Three motorised dampers stand on the fume duct of a laser cutter, one for each suction zone. Design the collar that joins a damper to the duct.

Datum: the duct's axis, which is level. The duct is a steel tube of 200 mm outside diameter and has a round hole of 180 mm in its top under each damper.

The damper is upright. Its lower spigot is 179.4 mm across and 20 mm long and has a lip seal that grips in a 180 mm bore. A bead round it, 185.4 mm across, must come to rest 112 mm above the datum. The damper weighs 1.7 kg and is only set in place, so that it can be lifted out.

One zone at a time draws 2300 m³/h, with metal dust in it. The joint to the duct must be tight. We need 240 a year.

The collar is a short round pipe whose lower edge follows the duct. Its bore is 180 mm, as the damper's seal needs and as the hole below it has, so the joint has no step. At 0.64 m³/s it passes at 25 m/s.

I cut it flat from 1.5 mm S235 sheet by laser, with the curved lower edge already in the blank, then roll it and weld the seam. A ready tube would need that curve cut in the round. It is then welded to the duct all round. Inside, both welds are ground flush where the spigot passes, as it has only 0.3 mm of room all round.

The upper edge is level, 112 mm above the duct's axis. Over the duct's crown the wall is 12 mm high, and at the sides about 68 mm. So the damper's bead stands on a whole circle, from 180 to 183 mm across, and covers it. The last 8 mm of the spigot dip through the hole in the duct. A lip seal there would hang free at the crown and leak, and the brief does not say where the lip sits. So I ask the damper's designer for a lip that lies wholly within 10 mm under the bead, and no collar is made until that is fixed. The lip then grips the collar all round, and at the crown it ends at least 2 mm above the duct.

The model, in CadQuery:

```python
"""Duct stub. Rolled from sheet; its inner edge is coped to sit on the duct, whose axis is y."""

import cadquery as cq

DUCT_D = 200
DUCT_WALL = 1.5
STUB_D = 180
STUB_TOP = 112  # leaves 12 of bore over the duct's crown; the damper's lip seal must lie in the upper 10

duct = cq.Workplane("XZ").cylinder(2 * DUCT_D, DUCT_D / 2)
bore = (
    cq.Workplane("XY")
    .cylinder(STUB_TOP, STUB_D / 2, centered=(True, True, False))
    .rotate((0, 0, 0), (0, 0, 1), -90)
    .cut(duct)
)

# the stub's wall is the round face that reaches above the duct; its welds are ground flush inside, where the spigot passes
wall = bore.faces("%CYLINDER").filter(
    lambda face: face.BoundingBox().zmax > (DUCT_D / 2 + STUB_TOP) / 2
)

result = cq.Workplane(obj=wall.val().thicken(DUCT_WALL))
```
